Close the outer end of a robot's shoulder bearing against dust and knocks. The bearing's hub sits in a 218 mm recess in the housing wall, and its screw heads end 2 mm below the wall's face.

That face is the datum. It is a milled octagon, 240 mm across flats, with eight M6 threads on a 238 mm circle, one toward each corner. A cable conduit swings past outside; at its nearest it is about 17 mm from the face, and it must not catch on anything.

The cover carries no working load. It comes off when the hub is inspected. Quantity: 150 a year.

Nothing stands above the wall's face, so the cover can be a flat plate. It follows the octagon at 238 mm across flats, 1 mm inside the seat on each side, with corners rounded to 12 mm.

The conduit decides the thickness. Screw heads left on top could rub it, so they go into 12 mm counterbores, 7 mm deep. An M6 head is 6 mm high and ends 1 mm below the surface. With 5 mm left under the head the plate is 12 mm thick, and the conduit still clears it by about 5 mm. A 1 mm chamfer takes the sharp edge off the outer rim and leaves 1.8 mm of flat face outside each counterbore. A 3 mm chamfer would be too wide at the eight corners: each counterbore would break about 0.2 mm into it and leave a new sharp edge.

At that thickness aluminium 6061-T6 weighs about 1.5 kg, where steel would weigh 4.4 kg. The blank is laser cut, then chamfered, counterbored and painted.

CAD program (OpenSCAD, mm):

```openscad
// Hub cover.

$fn = 96;

CLEARANCE = 6.6;  // M6, ISO 273
COUNTERBORE = 12;
OCTAGON = 240;
HUB_COVER_THICK = 12;
HUB_COVER_BOLT_CIRCLE = 238;
HUB_COVER_GRIP = 5;
HUB_COVER_ACROSS = OCTAGON - 2;  // across the flats
HUB_COVER_CORNER = 12;
HUB_COVER_CHAMFER = 1;  // 3 would run into the counterbores at the corners
eps = 0.01;

module ring(diameter, count, start = 0) {
    for (k = [0 : count - 1])
        rotate(start + 360 * k / count)
            translate([diameter / 2, 0, 0])
                children();
}

// A rounded corner post with its top rim chamfered.
module corner() {
    cylinder(r = HUB_COVER_CORNER, h = HUB_COVER_THICK - HUB_COVER_CHAMFER);
    translate([0, 0, HUB_COVER_THICK - HUB_COVER_CHAMFER])
        cylinder(r1 = HUB_COVER_CORNER, r2 = HUB_COVER_CORNER - HUB_COVER_CHAMFER, h = HUB_COVER_CHAMFER);
}

module screw_hole() {
    translate([0, 0, HUB_COVER_GRIP])
        cylinder(d = COUNTERBORE, h = HUB_COVER_THICK - HUB_COVER_GRIP + eps);
    translate([0, 0, -eps])
        cylinder(d = CLEARANCE, h = HUB_COVER_GRIP + 2 * eps);
}

difference() {
    hull()
        ring((HUB_COVER_ACROSS - 2 * HUB_COVER_CORNER) / cos(22.5), 8, 22.5)
            corner();
    ring(HUB_COVER_BOLT_CIRCLE, 8, 22.5)
        screw_hole();
}
```
